Thirty fingers in 15 pairs carry 1250 A from a 49 mm pin to a breaker's arm; 900,000 are needed a year. Heights are from the contact's rear end, radii from its axis.

- Arm: groove 42 mm across from 4.5 to 15 mm, between a 49 mm shoulder (rear) and a 48 mm bead. The finger must not climb the shoulder. It is fitted from the front over a cone of 8° a side.
- Pin: enters from the front, its tip stopping at 23 to 27 mm, at least 20 mm past the grip.
- Rings, 1.5 mm thick, start at 1.5 and 38.5 mm. Each pair rests on slot roots at radius 30.5, in 6.5 mm slots. The front ring locates it lengthwise, with 0.8 mm of play each side.
- At rest it stands 0.5 to 0.8 mm inside the pin's surface and 1 to 1.3 mm inside the groove's.
- Springs 7.2 mm thick circle it at radius 40.4, heights 8, 16, 45 and 53 mm.
- Contact faces may reach 105 °C.

Two fingers share a 6.5 mm slot, so each is a 3 mm plate on edge. At 900,000 a year it is stamped from hard copper strip. The cut edge does the touching, so nose and lug are shaved smooth, and silver plating allows 105 °C.

The nose is a 5 mm radius between 45° ramps, 50 mm up, which leaves 23 mm of pin beyond it at worst. It rests at radius 23.9, 0.6 mm inside the pin's surface.

The lug is 9.5 mm long and rests 1.1 mm inside the groove's. Its 8° slope rides up the cone, while its square rear face stops on the shoulder.

A 3.1 mm notch straddles the front ring. An open step rests on the rear ring's slot roots and lets the tail swing out as the lug passes the bead.

Round seats of 3.7 mm radius hold the springs. The neck between notch and seat is 7.4 mm deep: 42 A through 22 mm² is 1.9 A/mm².

The model, in build123d:

```python
"""Finger. Blanked plate: x runs out from the tulip's axis, y along it, z through the strip."""

from math import radians, sqrt, tan
from build123d import *

HEIGHT = 59
OUTSIDE_D = 88
PIN_D = 49  # mate: fixed contact 49 of a 12 kV breaker truck (tulip 49)
ARM_SEAT_D = 42  # mate: groove of the contact arm, 10.5 wide, between its bead and a shoulder of 49
CONE_ANGLE = 8  # a side, of the fitter's cone that stands on the arm's end for fitting by hand
FRONT_BORE = PIN_D - 1.2  # the pin lifts each nose off the frame
REAR_BORE = ARM_SEAT_D - 2.2
COIL_D = 7.2
GARTER_R = (OUTSIDE_D - COIL_D) / 2
FRONT_SPRINGS_Z = (53, 45)  # heights
REAR_SPRINGS_Z = (16, 8)
FINGER_T = 3
BACK_R = GARTER_R
WAIST_R = 27.5
NOSE_Z = 50
NOSE_R = 5  # between two ramps of 45 degrees
LUG_Z = (4.5, 14)
LUG_R = 2.5
LEAD_ANGLE = CONE_ANGLE  # the lug rides up the cone; its square rear face stops on the shoulder as the pin enters
NOTCH_PLAY = 0.8  # at each side of the front ring: the frame tilts in it to follow a pin 3 off centre
NOTCH_R = 0.3
SEAT_R = COIL_D / 2 + 0.1
SEAT_PRESS = 0.2  # the stretched springs bear in their seats, and are drawn so far into them
RIDGE_DROP = 2  # the ridge between two seats lies below the back
BLEND_R = 2
CORNER_R = 1
EDGE_R = 0.3  # tumbled
RING_T = 1.5
ROOT_R = 30.5  # slot roots, on which the fingers rest
FRONT_RING_Z = 38.5

apex = FRONT_BORE / 2 + NOSE_R * (1 - sqrt(2))
nose = [(apex, NOSE_Z)]
waist = [(WAIST_R, NOSE_Z - (WAIST_R - apex)), (WAIST_R, LUG_Z[1])]
lug_apex = REAR_BORE / 2 + LUG_R * (1 - tan(radians(45 + LEAD_ANGLE / 2)))
lead_foot = lug_apex + (LUG_Z[1] - LUG_Z[0]) * tan(radians(LEAD_ANGLE))
lug = [(lug_apex, LUG_Z[1])]
back = [(lead_foot, LUG_Z[0]), (ROOT_R, LUG_Z[0]), (ROOT_R, 0), (BACK_R, 0), (BACK_R, HEIGHT)]
mouth = [(apex + HEIGHT - NOSE_Z, HEIGHT)]
seat_x = GARTER_R - COIL_D / 2 + SEAT_PRESS + SEAT_R
with BuildPart() as finger:
    with BuildSketch() as outline:
        Polygon(*nose, *waist, *lug, *back, *mouth, align=None)
        for corners, radius in ((nose, NOSE_R), (lug, LUG_R), (waist + mouth, BLEND_R), (back, CORNER_R)):
            fillet([outline.vertices().sort_by_distance(corner)[0] for corner in corners], radius)
        # Twin spring seat at each end
        for upper, lower in (FRONT_SPRINGS_Z, REAR_SPRINGS_Z):
            with BuildSketch(mode=Mode.SUBTRACT):
                with Locations((seat_x, upper), (seat_x, lower)):
                    Circle(SEAT_R)
                with Locations((BACK_R, (upper + lower) / 2)):
                    Rectangle(2 * RIDGE_DROP, upper - lower)
            fillet(outline.vertices(Select.LAST), CORNER_R)
        # Notch over the front ring
        with Locations((WAIST_R, FRONT_RING_Z + RING_T / 2)):
            RectangleRounded(2 * (ROOT_R - WAIST_R), RING_T + 2 * NOTCH_PLAY, NOTCH_R, mode=Mode.SUBTRACT)
        fillet(outline.vertices(Select.LAST).group_by(Axis.X)[0], CORNER_R / 2)
    extrude(amount=FINGER_T / 2, both=True)
    fillet(finger.edges().filter_by(Plane.XY), EDGE_R)

result = finger.part
```
